A thin steel rail ends against a 3 mm bracket on the robot's nose, and one M8 × 16 bolt with a 1.6 mm washer comes through the bracket into the rail's end. Give that bolt something to hold in.

The rail is a folded channel of 1.5 mm mild steel with 33 mm between its side walls and a 1.5 mm inside bend radius at the top. Taking the bolt's axis as datum, the underside of the rail's top is 15.5 mm above. A closing strip's upper face is 14.5 mm below. The rail's front edge should bear on the bracket all round.

When someone leans on the far end of the frame, this end lifts with about 460 N across the bolt. The rail is taken off for repairs, so the thread is used many times. Rain reaches the joint. Two per robot, 400 a year.

The rail's end is open and its walls run alongside the bolt, so nothing there can take a thread, and a solid block fills the end. It is 8 mm thick mild steel S235, which gives one bolt diameter of thread. The bolt reaches 11.4 mm past the bracket, so it uses the full thickness.

The block is 32.8 mm wide, 0.1 mm less than the rail on each side, and 30 mm high. It therefore touches the rail's top and the closing strip, and can be welded in flush with the end. The 460 N then passes into the whole section and not into one wall. The upper corners are clipped by 2 mm to clear the rail's inside bends.

Laser cutting from plate makes the outline in one step. The hole is drilled and tapped after the block is welded in, so the thread stays true and lines up with the finished rail.

CAD program (FreeCAD, mm):

```python
"""Rail plug."""

import FreeCAD as App
import Part
from FreeCAD import Vector

SKIN_T = 1.5
BLOCK_T = 8
RAIL_W = 36
RAIL_H = 33
END_BOLT_DROP = 17


def both(half):
    """A symmetric outline from its +x half."""
    return [*half, *((-x, y) for x, y in reversed(half))]


def outline(points):
    return Part.Face(Part.makePolygon([Vector(x, y, 0) for x, y in [*points, points[0]]]))


RAIL_INSIDE = RAIL_W - 2 * SKIN_T - 0.2

half, top, foot = RAIL_INSIDE / 2, END_BOLT_DROP - SKIN_T, END_BOLT_DROP - RAIL_H + SKIN_T
plug = outline(both([(half, foot), (half, top - 2), (half - 2, top)])).extrude(Vector(0, 0, BLOCK_T))
plug = plug.cut(Part.makeCylinder(4, BLOCK_T + 2, Vector(0, 0, -1)))

result = plug
Part.show(result)
```
